A sealed reaction wheel is assembled through a bore in the bottom of its aluminium base. Once the shaft's nut is tight, the bore must be closed for good.

- Bore: 23 mm, straight, 14 mm deep from the base's outer face, with a 0.4 mm chamfer at its mouth.
- The turning shaft ends 3.5 mm inside that face and must not touch.
- The closure may not stand out from the face.
- Pressure: the case is pumped out on the ground, so a full atmosphere pushes inward. In orbit an eighth of an atmosphere pushes outward.
- It must stay gas-tight over the temperature swings of the aluminium base.
- Needed: four a year.

A full atmosphere on a 23 mm bore is only 0.101 × 415 = 42 N, so a plain disc glued into the bore will do. A thread or an O-ring groove would have little room in the 3.5 mm in front of the shaft.

I turn it from 6061-T6 bar. As aluminium, it grows with the base and does not work the glue line. It is 22.9 mm across, which leaves 0.05 mm all round for adhesive.

At 2.5 mm thick and flush with the face, it stays 1 mm clear of the shaft. A 0.5 mm chamfer on the inner edge leads it in. With the 0.4 mm chamfer at the bore's mouth, that leaves a 1.6 mm band of glue, about 116 mm², which sees 0.36 MPa in shear.

CAD program (CadQuery, mm):

```python
"""Wheel plug."""

import cadquery as cq

BOND = 0.1

r = (23 - BOND) / 2
result = (
    cq.Workplane("XZ")
    .polyline([(0, 0), (r, 0), (r, 2), (r - 0.5, 2.5), (0, 2.5)])
    .close()
    .revolve(360, (0, 0), (0, 1))
)
```
